- Leads optical cords from an open channel over its side wall and straight down. Bend radius 35 mm or more; passage 85 mm wide.
- Datum (mm): outlet z 0, centreline x 0, y outward. Channel wall: inner face y 4.8, top z 69; rail face y 21.8.
- Two clamps, x ±37, z 42: 7.8 necks with upright flats 6.2 apart carry the weight; 18 collars press with 450 N; grips 30 across turn beyond y 38.
- Snap cover, leaving at 45°: seats 85.5 from an axis at y 40, z 61; lips 116.6 apart inside; central keys 8.6 wide; barbs 113 apart at y 56 and z 26.
- Pipe holder: 62 wide, 58 high, top edge sunk 1.1; M4 screws x ±15, z 34.
- Loads: 30 N cords, 10 N pipe at y 111.
- Width 215 at most; nothing beyond y −55.
- Indoors, 0–50 °C, self-extinguishing. 12,000 a year; two mould slides at most.

Cords may not bend under 35 mm, so floor and side flares get 40 mm. In a plain mitre between them a taut cord would still find 29 mm, 6 mm too tight, and the cords' own weight draws them taut. So a third 40 mm bend fills each mitre, at 45° between floor and flare. It stands just over the blend in their corner and runs out past the crest, as the blend alone would keep the 29 mm there. That leaves two shallower mitres of 40 × cos 22.5° = 37 mm, and the width, the cover's seat and the pipe holder stay where they are. The filling lifts the cords, so the wings stand at 92 mm, some 6 mm clear of it; 10 mm lower they would cut into it. Wings of 42 mm radius hold cords down as they arrive from the side.

Rigid PVC puts itself out and moulds in one piece. The mould opens along z, so walls lean 0.5 degrees; one slide forms the mouth, the other the holder's recess and holes.

The slotted plate hangs outside the wall. Its 6.6 mm slots take the necks only with their flats upright, and the slot ends rest on them. The load hangs some 90 mm beyond the rail, so 1.5 mm braces beside each collar carry the moment into the arch.

Each wall has a rim for the cover, with a 9 mm gap for the keys. Its ends are free for 35 mm, because the barbs need something that gives. Barbs at their seats must bend them by 0.9 mm, a strain of about 0.5 %. But as the cover leaves at 45°, the lower barbs slide to 22 mm from the tongues' roots and bend them by 1.1 mm: 3 × 3.3 × 1.1 / (2 × 22²) is about 1.1 %, which rigid PVC still bears.

The model, in FreeCAD:

```python
"""Body."""

import FreeCAD as App
import Part
from FreeCAD import Vector
from math import atan2, cos, radians, sin, sqrt, tan

width, wall = 195, 2.8
draft = 0.5  # walls and chute lean by it
slope = tan(radians(draft))
bend_r = 40  # of the floor, the flares and the third bends across their mitres; a taut cord bends at 37 or more, in a plain mitre at 29
bend_y, bend_z = bend_r, 61  # the arch's axis, under the crest
edge_r = 85.5  # the side walls' edge, about that axis
chute_w = 98  # inside, at the outlet
inner_r, outer_r = 1, 2  # blends between floor, walls and wings
edge_break = 0.6  # radius of the edges that fibres pass
run_out = 0.2  # a flare fades into the skirt this far behind its face
mitre_out = 1  # and a third bend this far
skirt_z, skirt_r = 28, 6
wing_z, wing_r = 92, 42  # clear of the third bends
wing_reach, wing_tip_r = 45, 3
wing_gap = 101.4  # the wings stand just outside the walls, so that the mould's slide draws
rim_w, rim_h, rim_t, rim_y, rim_z = 116, 7, 3.3, 50, 20  # a turned-down rim on each wall seats the cover
rim_peak, rim_taper = 60, 1  # it is widest so far round the bend, and tapers to both ends for draft
tongue_l, tongue_r = 35, 0.8  # each end of a rim stands free as a spring for the cover's barbs
key_gap, key_x = 9, 54.2  # a gap in each rim keys the cover, so that it cannot slide round the bend
plate_y, plate_w, plate_t, plate_r = 22, 104, 2.4, 2  # mounting plate, for the channel maker's own rail
slot_w, slot_r, slot_lead, clamp_pitch, clamp_z = 6.6, 1, 1, 74, 42  # ISO 273 for M6; the slots key the T-screws' necks and rest on them
brace_pitch, brace_t = 22, 1.5  # a brace each side of each knob's collar carries the chute's overhang
brace_foot, brace_knee, knee_z, brace_d = 6, 12, 55, 18  # they deepen above the sweep of the knob's wings
rib_t, rib_z, cross_rib_y = 1.2, 62, 62
rib_pitch = clamp_pitch - brace_pitch  # the long ribs run on from the inner braces
root_r = 0.4  # at the roots of plate and ribs
saddle_z = 70  # the front ribs pass just over the channel wall's edge
bolt_hole, bolt_pitch, bolt_z = 4.5, 30, 34  # ISO 273 for M4
recess_d, recess_play = 1.1, 0.2  # the pipe holder's top edge is let into the floor
far = 250  # length of trimming bodies
barb_r = edge_r - rim_h
cover_way = Vector(0, 1, 1)  # the cover leaves the body, and its mould, this way
holder_w = 62
holder_h = 58
ramp_h = 14
head_w = 6.2
neck_d = 7.8


def floor_y(z):
    """The cable side of the chute's floor at a height."""
    return bend_y + bend_r + (bend_z - z) * slope


def back_face(z, out=0):
    """The (y, z) of a point at a height and so far out from the chute's floor, from the outlet's edge."""
    return (out - z * slope, z)


def round_bend(radius, angle):
    """The (y, z) of a point about the bend's axis, at an angle up from the back."""
    return (bend_y + radius * cos(radians(angle)), bend_z + radius * sin(radians(angle)))


def edges_of(shape):
    """The edges of a shape, without those that shrink to a point."""
    return [e for e in shape.Edges if not e.Degenerated]


def away(edge, shape):
    """The distance from an edge's middle to a shape."""
    return shape.distToShape(Part.Vertex(edge.discretize(3)[1]))[0]


def seams(solid, *parts):
    """The edges of a solid where its parts meet, without the parts' own edges."""
    own = Part.makeCompound([edge for part in parts for edge in edges_of(part)])
    return [e for e in edges_of(solid) if away(e, own) > 0.01]


def mirrored(shape):
    """The same shape on the other side."""
    return shape.mirror(Vector(0, 0, 0), Vector(1, 0, 0))


def arc(start, middle, end):
    """An arc's edge through three points."""
    return Part.Arc(start, middle, end).toShape()


def lines(points):
    """The straight edges from point to point."""
    return Part.makePolygon(points).Edges


def prism(edges, way):
    """A prism along a way. Its base lies within a ring of edges."""
    return Part.Face(Part.Wire(edges)).extrude(way)


def rounded_prism(points, radius, way):
    """A prism along a slanting way. The first corner of its base is rounded."""
    points = [Vector(*p) for p in points]
    corner = points[0]
    first = (points[1] - corner).normalize()
    last = (points[-1] - corner).normalize()
    half = first.getAngle(last) / 2
    start = corner + last * (radius / tan(half))
    middle = corner + (first + last).normalize() * (radius / sin(half) - radius)
    end = corner + first * (radius / tan(half))
    return prism([arc(start, middle, end), *lines([end, *points[1:], start])], Vector(*way) * far)


def wedge(origin, way, across, deep, length, taper):
    """A block that stands on a point, along a way. All its four sides taper."""
    loss = 2 * abs(length) * tan(radians(taper))
    sections = []
    for w, d, z in ((across, deep, 0), (across - loss, deep - loss, length)):
        corners = ((-w, -d), (w, -d), (w, d), (-w, d), (-w, -d))
        sections.append(Part.makePolygon([Vector(x / 2, y / 2, z) for x, y in corners]))
    solid = Part.makeLoft(sections, True, True)
    solid.Placement = App.Placement(origin, App.Rotation(Vector(0, 0, 1), way))
    return solid


def arch(radius):
    """All that lies under an arch about the bend's axis. Its legs splay by the draft."""
    back = Vector(-far, *round_bend(radius, draft))
    front = Vector(-far, *round_bend(radius, 180 - draft))
    legs = lines([front, front + Vector(0, -far * slope, -far), back + Vector(0, far * slope, -far), back])
    return prism([arc(back, Vector(-far, *round_bend(radius, 90)), front), *legs], Vector(2 * far, 0, 0))


def flare(depth):
    """All that lies behind the right wall and its flare, from a depth into the wall. It leans out by the draft."""
    x, y = chute_w / 2 + depth, run_out - bend_z * slope + depth
    plan = [(x, y, 0), (x + far, y, 0), (x + far, y + far, 0), (x, y + far, 0)]
    return rounded_prism(plan, bend_r - depth, (slope, slope, 1))


def mitre(depth):
    """All that lies under the third bend, across the right mitre of floor and flare. It runs out into their corner at the crest."""
    radius = bend_r - depth
    side = radius * sqrt(0.5)
    z = -bend_r / 2
    start, end = Vector(-radius, -radius, z), Vector(side, side - radius, z)
    solid = prism(
        [
            arc(start, Vector(0, 0, z), end),
            *lines([end, Vector(-radius * (1 + 2 * slope), -2 * radius, z), start]),
        ],
        Vector(0, 0, bend_r),
    )
    solid.Placement = App.Placement(
        Vector(chute_w / 2 + depth, bend_y + mitre_out, bend_z + radius),
        App.Rotation(Vector(0, 1, 0), Vector(-1, 0, 1), Vector(1, 0, 1), "ZXY"),
    )
    return solid


def wing(depth):
    """All that lies above the right wing, from a depth into it. It opens toward the mouth by the draft."""
    x, z = wing_gap / 2 + wing_r * slope + depth, wing_z + depth
    section = [(x, bend_y, z), (far, bend_y, z), (far, bend_y, z + far), (x - far * slope, bend_y, z + far)]
    return rounded_prism(section, wing_r - depth, (slope, -1, slope))


def passage(depth, corner_r):
    """The room for the cables, grown by a depth into the walls. Its creases are blended."""
    bounds = Part.makeBox(far / 2, far, bend_z + edge_r + 1, Vector(0, bend_y - far / 2, 0))
    skin = bounds.Shells[0]
    room = bounds.cut(arch(bend_r - depth))
    for behind in (flare(depth), wing(depth)):
        rest = room.cut(behind)
        creases = [e for e in seams(rest, room, behind) if away(e, skin) > 0.01]
        room = rest.makeFillet(corner_r, creases)
    room = room.cut(mitre(depth))  # last, so that inside it covers the blend at the crest
    return room.fuse(mirrored(room)).removeSplitter()


def outline():
    """The body as seen from the side."""
    x, crest = -width / 2, bend_z + edge_r
    back, top = Vector(x, *round_bend(edge_r, draft)), Vector(x, bend_y, crest)
    brow, tip = Vector(x, 0, crest), Vector(x, -wing_reach, crest - wing_reach)
    bow = wing_reach * sqrt(0.5)
    return prism(
        [
            arc(back, Vector(x, *round_bend(edge_r, 45)), top),
            *lines([top, brow]),
            arc(brow, Vector(x, -bow, crest - wing_reach + bow), tip),
            *lines([
                tip,
                Vector(x, -wing_reach, skirt_z),
                Vector(x, bend_y, skirt_z),
                Vector(x, bend_y, 0),
                Vector(x, back.y + back.z * slope, 0),
                back,
            ]),
        ],
        Vector(width, 0, 0),
    )


def plate_slot(x):
    """About the T-screw's axis. Its end lies on the neck, and it widens a little toward the plate's foot."""
    play, drop = (slot_w - head_w) / 2, clamp_z - skirt_z + 1
    side, end_r = slot_w / 2, neck_d / 2 + play
    foot = side + drop * tan(radians(slot_lead))
    rise = sqrt((end_r - slot_r) ** 2 - (side - slot_r) ** 2)  # the corners' centres, above the slot end's
    reach = end_r / (end_r - slot_r)
    end_x, end_z = (side - slot_r) * reach, rise * reach
    half = atan2(rise, side - slot_r) / 2
    mid_x, mid_z = side - slot_r + slot_r * cos(half), rise + slot_r * sin(half)

    def at(across, up):
        return Vector(x + across, 0, clamp_z - play + up)

    return prism(
        [
            *lines([at(-foot, -drop), at(-side, 0), at(-side, rise)]),
            arc(at(-side, rise), at(-mid_x, mid_z), at(-end_x, end_z)),
            arc(at(-end_x, end_z), at(0, end_r), at(end_x, end_z)),
            arc(at(end_x, end_z), at(mid_x, mid_z), at(side, rise)),
            *lines([at(side, rise), at(side, 0), at(foot, -drop), at(-foot, -drop)]),
        ],
        Vector(0, bend_y, 0),
    )


def web(x, y, z, across, deep):
    """A web that stands on a height, behind the point (x, y). It thickens upward by the draft."""
    return wedge(Vector(x, y + deep / 2, z), Vector(0, 0, 1), across, deep, edge_r, -draft)


def braces():
    """Four braces behind the mounting plate."""
    face = plate_y + plate_t
    solids = []
    for clamp_x in (-clamp_pitch / 2, clamp_pitch / 2):
        for x in (clamp_x - brace_pitch / 2, clamp_x + brace_pitch / 2):
            solids.append(web(x, face, skirt_z, brace_t, brace_d))
    section = [
        (face + brace_foot, skirt_z),
        (far, skirt_z),
        (far, knee_z + far - face - brace_knee),
        (face + brace_knee, knee_z),
        (face + brace_foot, skirt_z),
    ]
    sweep = prism(lines([Vector(-width / 2, y, z) for y, z in section]), Vector(width, 0, 0))
    return Part.makeCompound([solid.cut(sweep) for solid in solids])


def webs():
    """The slotted mounting plate, its braces and the ribs under the arch. A slot takes a neck only while its T-head stands upright."""
    solid = web(0, plate_y, skirt_z, plate_w, plate_t)
    for x in (-clamp_pitch / 2, clamp_pitch / 2):
        solid = solid.cut(plate_slot(x))
    corners = [e for e in solid.Edges if e.BoundBox.ZMax < skirt_z + 0.01 and e.BoundBox.XLength < 0.01]
    solid = solid.makeFillet(plate_r, corners)
    others = [braces()]
    for z, start, end in ((saddle_z, 0, plate_y + 1), (rib_z, plate_y + 1, bend_y + bend_r)):
        for x in (-rib_pitch / 2, rib_pitch / 2):
            others.append(web(x, start, z, rib_t, end - start))
    others.append(web(0, cross_rib_y - rib_t / 2, rib_z, rib_pitch, rib_t))
    return solid.multiFuse(others).removeSplitter().common(arch(bend_r - wall / 2))


def bolt_holes(start, length):
    """The two holes for the pipe holder's screws, along y."""
    return Part.makeCompound([
        Part.makeCylinder(bolt_hole / 2, length, Vector(x, start, bolt_z), Vector(0, 1, 0))
        for x in (-bolt_pitch / 2, bolt_pitch / 2)
    ])


def rim_wedge(across, taper):
    """All that lies between the two rims' outer faces, or their inner ones."""
    peak = Vector(0, *round_bend(edge_r, 90 - rim_peak))
    way = Vector(0, sin(radians(rim_peak)), cos(radians(rim_peak)))
    return wedge(peak, way, across, far, -2 * edge_r, taper)


def rim_key():
    """The gap in the right rim, along the cover's way."""
    solid = Part.makeBox(far / 2, key_gap, edge_r + 1, Vector(0, -key_gap / 2, 0))
    solid.Placement = App.Placement(Vector(key_x, bend_y, bend_z), App.Rotation(Vector(0, 0, 1), cover_way))
    return solid


def rims():
    """A rim outside each wall's edge. Slots free its two ends as tongues."""
    inside = rim_wedge(rim_w - 2 * rim_t, -rim_taper)
    hollows = [inside.common(arch(edge_r - wall))]
    for way, end in ((Vector(0, 1, 0), rim_y + tongue_l), (Vector(0, 0, 1), rim_z + tongue_l)):
        corner = Vector(-far, -far, -far) + way * (end - far)
        slot = inside.common(Part.makeBox(2 * far, 2 * far, 2 * far, corner))
        root = max(slot.Faces, key=lambda f: f.CenterOfMass.dot(way))
        hollows.append(slot.makeFillet(tongue_r, [e for e in root.Edges if abs(e.CenterOfMass.x) > 1]))
    solid = Part.makeBox(far, far, far, Vector(0, rim_y, rim_z))
    for bound in (flare(wall / 2), arch(edge_r), rim_wedge(rim_w, rim_taper)):
        solid = solid.common(bound)
    outer = []
    for e in edges_of(solid):
        centre = e.CenterOfMass
        if centre.x > rim_w / 2 - 1 and e.Length > rim_h and centre.z > rim_z + 1 and centre.y > rim_y + 1:
            outer.append(e)
    solid = solid.makeFillet(edge_break, outer)
    for hollow in (arch(barb_r), *hollows, rim_key()):
        solid = solid.cut(hollow)
    return Part.makeCompound([solid, mirrored(solid)])


def recess():
    """The wedge in the chute's floor that takes the pipe holder's top edge. Its origin is the holder's."""
    top = holder_h + recess_play
    section = [
        (1, holder_h - ramp_h),
        back_face(holder_h - ramp_h),
        back_face(holder_h, -recess_d),
        back_face(top, -recess_d),
        (1, top),
        (1, holder_h - ramp_h),
    ]
    return prism(lines([Vector(-holder_w / 2, y, z) for y, z in section]), Vector(holder_w, 0, 0))


blank = outline()
blank_skin = blank.Shells[0]
body = passage(wall, outer_r).common(blank).cut(passage(0, inner_r))
for way, radius in ((Vector(0, 0, 1), skirt_r), (Vector(0, 1, 0), wing_tip_r)):
    ends = [e for e in edges_of(body) if abs(e.CenterOfMass.x) > width / 2 - 0.01]
    least = min(e.CenterOfMass.dot(way) for e in ends)
    body = body.makeFillet(radius, [e for e in ends if e.CenterOfMass.dot(way) < least + 0.001])
rounded = [e for e in edges_of(body) if e.Length > 2 * wall and away(e, blank_skin) < 0.01]
body = body.makeFillet(edge_break, rounded)
body = body.fuse(rims()).removeSplitter()
mount = webs()
joined = body.fuse(mount).removeSplitter()
body = joined.makeFillet(root_r, seams(joined, body, mount))
body = body.cut(bolt_holes(floor_y(bolt_z) - 2 * wall, 3 * wall))
body = body.cut(recess().translated(Vector(0, floor_y(0), 0)))

result = body.removeSplitter()
Part.show(result)
```
